- Datum: the axis of a drone's landing leg, a 22 mm aluminium tube that leans 21°. X points away from the tank.
- The part's job is to hang one corner of the liquid tank on the leg, with its height adjustable at assembly. The leg may not be drilled here.
- The tank's side is parallel to the leg. Its metal M5 inserts end in a plane at X -19 mm, 21 mm each side of the leg, and take 12 mm button-head screws with 9.5 mm heads.
- The screws go in from the leg's side.
- Full tank and pump: about 24.5 kg on four such parts, at up to 2.8 g, mostly along the leg.
- Spray chemicals and daily rinsing. The tank is taken off for cleaning.
- Quantity: 800 a year.

Each corner carries 24.5 x 9.81 x 2.8 / 4 = 168 N. Friction must hold it, since the leg stays undrilled. One M4 screw at a modest 2 kN, with a friction factor of 0.15 on two sides, holds at least 2 x 0.15 x 2,000 = 600 N.

So the part is a split ring, 28 mm across and 16 mm high, bored 22.05 mm. Its slit and ears face away from the tank, where a key reaches the pinch screw. On the other side is a flat pad, 54 mm wide and 5 mm thick, that bears on the inserts' metal ends and not on the tank's skin. The screw heads start 16 mm from the leg's centreline and the ring ends at 14 mm, so they go in past it. These screws free the tank from the legs, and the clamps keep their height.

It is milled from flat 6061-T6 bar. The outline is the same through its height, and only the cross holes and the slit need another side.

The part in CadQuery (millimetres):

```python
"""Tank clamp."""

import cadquery as cq

CLEAR = {3: 3.4, 4: 4.5, 5: 5.5}
LEAD_IN = 0.5
SLIT = 1.5
TANK_CLAMP_H = 16
TANK_CLAMP_D = 28
TANK_CLAMP_BORE = 22.05
TANK_CLAMP_EAR = (23, 12)
TANK_CLAMP_PINCH = 18
TANK_PAD_X, TANK_PAD_T, TANK_PAD_W, TANK_PAD_HOLE = -19, 5, 54, 21


def seat(d, depth, side, lead=LEAD_IN):
    """A bore with a lead-in at its mouth."""
    mouth = cq.Plane(origin=(0, 0, side * depth), xDir=(-side, 0, 0), normal=(0, -1, 0))
    return (
        cq.Workplane(mouth)
        .polyline([(0, 0), (d / 2 + lead, 0), (d / 2, lead), (d / 2, depth), (0, depth)])
        .close()
        .revolve(360, (0, 0, 0), (0, 1, 0))
    )


def tank_clamp_body():
    """A ring with two ears on one side and the tank's pad on the other."""
    reach, ears = TANK_CLAMP_EAR
    front = TANK_PAD_X + TANK_PAD_T
    ear = cq.Workplane("XY").box(reach - TANK_PAD_X, ears, TANK_CLAMP_H).translate(((reach + TANK_PAD_X) / 2, 0, 0))
    pad = (
        cq.Workplane("XY")
        .polyline([(TANK_PAD_X, -TANK_PAD_W / 2), (front, -TANK_PAD_W / 2), (front, -12), (0, -12),
                   (0, 12), (front, 12), (front, TANK_PAD_W / 2), (TANK_PAD_X, TANK_PAD_W / 2)])
        .close()
        .extrude(TANK_CLAMP_H / 2, both=True)
    )
    return (
        cq.Workplane("XY")
        .circle(TANK_CLAMP_D / 2)
        .extrude(TANK_CLAMP_H / 2, both=True)
        .union(ear)
        .union(pad)
        # the inner corners between pad, ring and ears
        .edges("|Z")
        .edges(cq.selectors.BoxSelector((front - 1, -13, -TANK_CLAMP_H), (TANK_CLAMP_D / 2, 13, TANK_CLAMP_H)))
        .fillet(3.2)
    )


reach, ears = TANK_CLAMP_EAR
clamp = tank_clamp_body().cut(
    cq.Workplane("XY").box(reach, SLIT, 2 * TANK_CLAMP_H).translate((reach / 2, 0, 0))
)
for side in (-1, 1):
    clamp = clamp.cut(seat(TANK_CLAMP_BORE, TANK_CLAMP_H / 2, side))

pinch = cq.Workplane("XZ", origin=(TANK_CLAMP_PINCH, 0, 0))
clamp = clamp.cut(pinch.circle(CLEAR[4] / 2).extrude(ears))
clamp = clamp.cut(pinch.circle(4 / 2).extrude(-ears))

clamp = clamp.cut(
    cq.Workplane("YZ", origin=(TANK_PAD_X, 0, 0))
    .pushPoints([(-TANK_PAD_HOLE, 0), (TANK_PAD_HOLE, 0)])
    .circle(CLEAR[5] / 2)
    .extrude(TANK_PAD_T)
)

result = clamp
```
